Screwed into the end of a pump's arm, the plug clamps a valve plate with 24 to 34 kN and closes the feed fuel's room above it. Measured outward from the plate's top face, the M18 × 1.5 thread in the arm ends at 7.9 mm, and a smooth 20 mm bore goes on to the arm's face at 13.5 mm, which the plug mustn't pass. A valve stem with a 7 mm retainer stands 5.8 mm above the plate, a small hole whose far edge is 4.5 mm from the centre must stay open, and the plate's top is 14.5 mm across. Diesel stands at up to 9 bar behind the plug; 300,000 are needed a year.

The load is a clamp force, while the fuel to be sealed is only at 9 bar. So the thread does the clamping, and an O-ring in the smooth bore does the sealing.

The end face is a ring from 9.5 to 14.5 mm across. Its 94 mm² take 34 kN at 361 MPa. The recess inside it is 6.4 mm deep, clears the stem by 0.6 mm and leaves the small hole open. The 19.7 mm head carries a groove 2 mm wide for a 1.5 mm cord.

A 10 mm hexagon socket, 5 mm deep, keeps the plug flush with the arm. Between socket and recess 2.1 mm of steel remain, enough for feed pressure.

I have it cold-headed from 23MnB4 with its socket, and the thread rolled, which suits 300,000 a year. The groove is turned, then the plug is hardened to class 10.9 and blackened.

CAD program (OpenSCAD, mm):

```openscad
// Cylinder plug.

$fn = 96;

FINE = 1.5;
CORD = 1.5;
SQUEEZED = 0.8;
GLAND = [[1.5, 2], [2, 2.65]];
PLATE_WAIST = 14.5;
PLUG_M = 18;
PLUG_HEAD_D = 20;
PLUG_HEAD_L = 3.6;
PLUG_L = 13.5;
PLUG_KEY = 10;
PLUG_SOCKET = 5;
PLUG_RECESS_D = 9.5;
PLUG_RECESS_L = 6.4;
PLUG_RING_Z = PLUG_L - PLUG_HEAD_L / 2;
PLUG_THREAD_L = PLUG_L - PLUG_HEAD_L - FINE;
EPS = 0.01;

// Revolves a half section (radius, z) about z.
module turned(profile) {
    rotate_extrude() polygon(profile);
}

module sleeve(outer, inner, z0, z1) {
    translate([0, 0, z0])
        difference() {
            cylinder(d = outer, h = z1 - z0);
            translate([0, 0, -EPS]) cylinder(d = inner, h = z1 - z0 + 2 * EPS);
        }
}

module hexagon(across, z0, z1) {
    translate([0, 0, z0]) cylinder(d = across / cos(30), h = z1 - z0, $fn = 6);
}

// The groove for an O-ring that seals in a bore.
module shaft_groove(bore, cord, z) {
    gland = lookup(cord, GLAND);
    sleeve(bore, bore - 2 * SQUEEZED * cord, z - gland / 2, z + gland / 2);
}

PLUG_NECK = PLUG_M / 2 - 0.325 * FINE;  // radius of the plain shank over the rolled thread; it stays in the body's counterbore
PLUG = [
    [0, PLUG_RECESS_L],
    [PLUG_RECESS_D / 2, PLUG_RECESS_L],
    [PLUG_RECESS_D / 2, 0],
    [PLATE_WAIST / 2, 0],
    [PLUG_M / 2, 1.2],
    [PLUG_M / 2, PLUG_THREAD_L],
    [PLUG_NECK, PLUG_THREAD_L],
    [PLUG_NECK, PLUG_L - PLUG_HEAD_L],
    [PLUG_HEAD_D / 2 - 0.15, PLUG_L - PLUG_HEAD_L],
    [PLUG_HEAD_D / 2 - 0.15, PLUG_L - 0.3],
    [PLUG_HEAD_D / 2 - 0.45, PLUG_L],
    [0, PLUG_L]
];

difference() {
    turned(PLUG);
    shaft_groove(PLUG_HEAD_D, CORD, PLUG_RING_Z);
    hexagon(PLUG_KEY, PLUG_L - PLUG_SOCKET, PLUG_L + EPS);
}
```
